The rotating disc of a spring-applied holding brake inside a servo motor.
- It is squeezed between a steel armature and a fixed steel plate by 1,296 N, and must hold 43 N m at a friction of 0.33. It doesn't stop a moving axis.
- Plate and pole face stand 13.7 ±0.01 mm apart and the armature is 7.5 ±0.01 thick. Released, 0.15 to 0.25 mm of play must remain.
- The plate's bore is 80 mm. Three 10 mm spacers stand round the disc at a radius of 60 mm, and must keep it roughly centred before its hub arrives.
- Hub: external involute spline, module 2, 36 teeth, 20 degrees. The disc slides along it.
- A 62 mm bearing must pass through the disc at assembly.
- 4,000 a year.

Thickness comes first: 13.7 less 7.5 less a mean gap of 0.2 leaves 6 mm, held to ±0.03. A lining glued to a steel carrier would add a glue line to that sum, so the disc is one piece of bakelite, a fibre-filled phenolic friction compound. It is pressed hot in a shut mould and then faced on both sides.

The outside is 109.4 mm, 0.3 short of the spacers. Rubbing right in to the plate's bore would give a mean radius of 47.4 mm and only 2 × 0.33 × 1,296 × 0.0474 = 40.5 N m. I therefore relieve each face by 0.5 mm inside 92 mm diameter. The band that is left has a mean radius of 50.3 and holds 43 N m, at about 0.5 MPa.

The spline is broached with 0.06 mm of play on each flank, so that the disc floats. Its teeth leave 67 mm free for the bearing.

CAD program (CadQuery, mm):

```python
"""Brake disc."""

import math
import cadquery as cq

DISC_T = 6
BRAKE_SCREW_R = 60
SLEEVE_D = 10
DISC_FLOAT, BAND_BORE, DISC_RELIEF = 0.3, 92, 0.5  # the spacers keep the disc centred until it finds the hub; it rubs outside BAND_BORE only
DISC_D = 2 * (BRAKE_SCREW_R - DISC_FLOAT) - SLEEVE_D
SPLINE_MODULE, SPLINE_TEETH, SPLINE_PLAY = 2, 36, 0.06


def polar(radius, angle):
    return radius * math.cos(math.radians(angle)), radius * math.sin(math.radians(angle))


def section(*corners):
    """Half of a round piece, as (radius, z), to be revolved about z."""
    return cq.Workplane("XZ").polyline(corners).close()


def spline(play=0):
    """Involute teeth of 20 degrees; with play, the hole that slides on them."""
    pitch = SPLINE_MODULE * SPLINE_TEETH / 2
    base, tip, root = pitch * math.cos(math.radians(20)), pitch + SPLINE_MODULE + 2 * play, pitch - 1.25 * SPLINE_MODULE + 3 * play
    involute = lambda r: math.tan(math.acos(base / r)) - math.acos(base / r) if r > base else 0
    half = lambda r: math.degrees((math.pi * SPLINE_MODULE / 2 + 2 * play) / (2 * pitch) + involute(pitch) - involute(r))
    step = 360 / SPLINE_TEETH
    sketch = cq.Workplane("XY").moveTo(*polar(root, -half(root)))
    for k in range(SPLINE_TEETH):
        middle = 360 * k / SPLINE_TEETH
        sketch = (
            sketch
            .threePointArc(polar(pitch, middle - half(pitch)), polar(tip, middle - half(tip)))
            .threePointArc(polar(tip, middle), polar(tip, middle + half(tip)))
            .threePointArc(polar(pitch, middle + half(pitch)), polar(root, middle + half(root)))
            .threePointArc(polar(root, middle + step / 2), polar(root, middle + step - half(root)))
        )
    return sketch.close()


def disc_moulding():
    """One piece of friction compound, with a raised band on each side."""
    bore, band, rim, middle = SPLINE_MODULE * (SPLINE_TEETH - 3) / 2, BAND_BORE / 2, DISC_D / 2, DISC_T / 2
    side = [(bore + 0.1, DISC_RELIEF), (band - 1, DISC_RELIEF), (band, 0), (rim - 0.06, 0)]
    profile = section((bore, middle), *side, (rim, middle), *[(radius, DISC_T - z) for radius, z in reversed(side)])
    return profile.revolve(360, (0, 0, 0), (0, 1, 0))


result = disc_moulding().cut(spline(SPLINE_PLAY).extrude(DISC_T))
```
